Job: close a faceted sonar housing from below and carry its circuit board. Datum: the body's middle, y outward, z from the floor.

The housing's lower edge is at z 184. Its inside corners are (±132, 133.9), (±98.1, 174.3), (±52.2, 200.8) and (0, 210), and it starts at y 55.5. M4 screws come through the body's wall and the housing at y 67.5, z 199 and 220 on both sides, and need threads behind them. The wall ends at y 79.5. The board has M3 fixings at (±50, 64) and (±50, 135), with at least 6 mm of air below. Two M4 posts at (±105, 128.5) hang the shelf's outer part from the deck; the deck's load rests on the housing, not on them.

The robot has one at each end, 80 a year in all. At the tail a door's latch bolt, 10 x 3, rises at x 62, y 179 to 182, and pulls outward with 9 N.

One drawing serves both ends, so the latch opening is cut in every shelf although only the rear one uses it. That is simpler than keeping two variants for 40 robots.

It is 1.5 mm 5052, laser-cut, with two tabs bent up, then powder coated. The outline stays 1 mm inside the housing, to allow for errors in its bends. The tabs are 24 mm long and 44 high, and each holds two M4 clinch nuts, so one screw clamps wall, housing and shelf together.

The latch slot is 13 x 5. Its outer edge lies 0.2 mm beyond the bolt, so the door's pull seats the bolt there without rattle; the 1.5 mm at each end allows for how the door hangs. At least 6.9 mm of sheet remains outside the slot, plenty for 9 N. The board stands on four pressed standoffs.

CAD program (build123d, mm):

```python
"""Sonar shelf."""

from math import cos, radians, sin, tan
from build123d import *

X, Y, Z = Vector(1, 0, 0), Vector(0, 1, 0), Vector(0, 0, 1)
SIDES = (1, -1)  # right, left
SHEET, PLATE, FORK_T, DOOR_T, LEAF_T = 1.5, 3, 2.5, 2, 0.5
BEND_R = {SHEET: 1.5, PLATE: 4, FORK_T: 2.5, LEAF_T: 1.5}
CLEAR = {3: 3.4, 4: 4.5}
CLINCH_HOLE = {3: 4.2, 4: 5.4}
STANDOFF_H = 8
SEAM = 1  # between a flat panel and the facets bent round it
HALF_W = 135
INNER_W = HALF_W - SHEET
BODY_Y, APEX = -43.5, 211.5  # the body's middle, and from there to the tip of each sonar array
TAIL_Y = -219
SONAR_ANGLES = (10, 30, 50, 90)
FACET = INNER_W / sum(cos(radians(a)) for a in SONAR_ANGLES)
BAND_Z = 184
BAND_SEEN, BAND_END = 79.5, 55.5  # from the body's middle: where a band goes behind the wall, and ends
POST_AT = (105, 128.5)
LANE = 66.5
BATTERY_PITCH = LANE + PLATE
RIB_X = [s * BATTERY_PITCH / 2 for s in SIDES]
DOOR_FACE = TAIL_Y - DOOR_T
LATCH_X = -62
BLOCK_X = 88
BAR_SCREW_X = 114
RECEIVER_POSTS = [(34, 36), (-24, 33), (34, -16)]
SENDER_POSTS = [(-16, -30), (39, -30)]
RODS = [(s * 15, s * 15) for s in SIDES]
STACK_POSTS = [(x, y) for x in (-47, 51) for y in (-15, 51)]
BOARDS = {
    "Contact board": dict(size=(-123, -30, 99, 30), holes=[(-104, -24), (-104, 6)] + [(x, y) for x in (*RIB_X, BATTERY_PITCH) for y in (-24, 24)] + [(-BATTERY_PITCH, 24)],
                          plugs={"J1": (-115.5, -20, 0), "J2": (-117, -6, 90), "J3": (-117, 5, 90)}),
    "Power board": dict(size=(-85, -45, 85, 45), holes=[(s * 78, y) for s in SIDES for y in (-38, 38)] + [(0, -26), (-22, 38)],
                        plugs={"J1": (75, 18, 90), "J2": (48, -37, 0), "J3": (-40, -37, 0), "J4": (0, -38, 0), "J5": (-79, -14, 90),
                               "J6": (-62, 39, 0), "J7": (-50, 39, 0), "J8": (-38, 39, 0), "J9": (-79, 14, 90), "J10": (-79, 25, 90)}),
    "Controller board": dict(size=(-50, -40, 50, 40), holes=[(s * 45, y) for s in SIDES for y in (-35, 35)],
                             plugs={"J1": (0, -33, 0), "J2": (-29, -34, 0), "J3": (29, -34, 0), "J4": (43, -14, 90), "J5": (43, 12, 90),
                                    "J6": (-44, -12, 90), "J7": (14, 34, 0), "J8": (-44, 10, 90)}),
    "Sonar board": dict(size=(-55, -68, 55, 25), holes=[(s * 50, y) for s in SIDES for y in (-61, 10)],
                        plugs={"J9": (33, -54, 0), **{f"J{k + 1}": (10.5 * (3.5 - k), 19, 0) for k in range(8)}}),
    "Docking board": dict(size=(-118, -34, 118, 11), holes=[(s * x, 0) for s in SIDES for x in (BLOCK_X, BAR_SCREW_X)],
                          plugs={"J1": (-109, -27, 0), "J2": (-108, -16, 0)}),
    "Head controller board": dict(size=(-52, -20, 66, 56), holes=STACK_POSTS, plugs={"J5": (53, -5.5, 90)}),
    "Head supply board": dict(size=(-36, -23, 48, 23), holes=[], plugs={"J1": (42, 0, 90)}),
    "Head serial board": dict(size=(-36, -23, 36, 23), holes=[], plugs={"J1": (31, 0, 90)}),
    "Radio board": dict(size=(-36, -23, 36, 23), holes=[], plugs={}),
    "Receiver board": dict(size=(-36, -22, 40, 42), holes=RECEIVER_POSTS + RODS, plugs={}),
    "Filter board": dict(size=(-46, -10, 0, 29), holes=[], plugs={}),
    "Transmitter board": dict(size=(-33, -36, 45, 22), holes=SENDER_POSTS + RODS, plugs={}),
    "Pendant board": dict(size=(-17, -14, 17, 14), holes=[], plugs={"J1": (8, 9, 0)}),
}


def facing(point, way, across=None):
    """A place whose z axis points along way."""
    return Plane(origin=point, z_dir=way, x_dir=across).location


def spots(frame, points, z=0):
    return [frame * Pos(p[0], p[1], z) for p in points]


def facet_corners(inset=0.0):
    """The corners of a sonar array from its right end to its left, about the body's middle."""
    corner, right = Vector(0, APEX), []
    for before, after in zip((-SONAR_ANGLES[0], *SONAR_ANGLES), SONAR_ANGLES):
        middle = radians(before + after) / 2
        right.append(corner - Vector(sin(middle), cos(middle)) * (inset / cos(radians(after - before) / 2)))
        corner += Vector(cos(radians(after)), -sin(radians(after))) * FACET
    return [(p.X, p.Y) for p in right[::-1]] + [(-p.X, p.Y) for p in right[1:]]


SONAR_BOARD_AT = Pos(0, 125, BAND_Z + STANDOFF_H)


def on_wall(side, y, z):
    return facing((side * HALF_W, y, z), side * X, side * Y)


BAND_SCREWS = [on_wall(s, (BAND_SEEN + BAND_END) / 2, z) for s in SIDES for z in (199, 220)]  # about the body's middle


def board_holes(name, frame):
    return spots(frame, BOARDS[name]["holes"])


def bent_strip(points, t):
    """The section of a bent sheet: one face follows the points, and the metal lies to its left."""
    points = [Vector(p) for p in points]
    ways = [(b - a).normalized() for a, b in zip(points, points[1:])]
    with BuildSketch() as section:
        with BuildLine():
            ends = []
            for offset in (0, t):
                last = first = points[0] + Z.cross(ways[0]) * offset
                for corner, a, b in zip(points[1:], ways, ways[1:]):
                    turn = 1 if a.cross(b).Z > 0 else -1
                    radius = BEND_R[t] + (t if turn > 0 else 0)
                    setback = radius * tan(radians(a.get_angle(b)) / 2)
                    start, end = corner - a * setback + Z.cross(a) * offset, corner + b * setback + Z.cross(b) * offset
                    if (start - last).length > 1e-6:
                        Line(last, start)
                    TangentArc(start, end, tangent=a)
                    last = end
                ends.append((first, points[-1] + Z.cross(ways[-1]) * offset))
                Line(last, ends[-1][1])
            for a, b in zip(*ends):
                Line(a, b)
        make_face()
    return section.sketch


def flange(middle, length, out, rise, width, t=SHEET, relief=True):
    """Bends a flange off a sheet. middle lies on the outer corner; the sheet runs toward out, the flange toward rise."""
    plane, zone = Plane(origin=middle, x_dir=out, z_dir=out.cross(rise)), BEND_R[t] + t
    with Locations(plane.location * Pos(-zone, 0)):
        Box(2 * zone, 2 * t + 0.2, length + 2 * t * relief, align=(Align.MIN, Align.CENTER, Align.CENTER), mode=Mode.SUBTRACT)
    if relief:
        with Locations(*[plane.location * Pos(-zone, 0, s * (length + t) / 2) * Rot(90, 0, 0) for s in SIDES]):
            Cylinder(t / 2, 2 * t + 0.2, mode=Mode.SUBTRACT)
    extrude(plane * bent_strip([(-zone, 0), (0, 0), (0, width)], t), amount=length / 2, both=True)


def holes(d, places, depth=8):
    with Locations(*places):
        Cylinder(d / 2, 2 * depth, mode=Mode.SUBTRACT)


def outline(points, radius=0):
    with BuildSketch() as shape:
        Polygon(*points, align=None)
        if radius:
            fillet(shape.vertices(), radius)
    return shape.sketch


KEEPER, KEEPER_AT = (13, 5), (-LATCH_X, BODY_Y - DOOR_FACE + 2.2)

corners, edge = facet_corners(SHEET + SEAM), INNER_W - SHEET
with BuildPart() as shelf:
    extrude(Plane.XY.offset(BAND_Z) * outline([(corners[0][0], BAND_END), *corners, (corners[-1][0], BAND_END)]), amount=SHEET, dir=Z)
    for s in SIDES:
        flange((s * edge, (BAND_SEEN + BAND_END) / 2, BAND_Z), BAND_SEEN - BAND_END, s * X, Z, 44)
    holes(CLINCH_HOLE[4], BAND_SCREWS)
    holes(CLEAR[4], [Pos(s * POST_AT[0], POST_AT[1], BAND_Z) for s in SIDES])
    holes(CLINCH_HOLE[3], board_holes("Sonar board", SONAR_BOARD_AT), 10)
    with Locations((*KEEPER_AT, BAND_Z)):  # the door's latch bolt pulls against this slot's outer edge
        Box(*KEEPER, 10, mode=Mode.SUBTRACT)

result = shelf.part
```
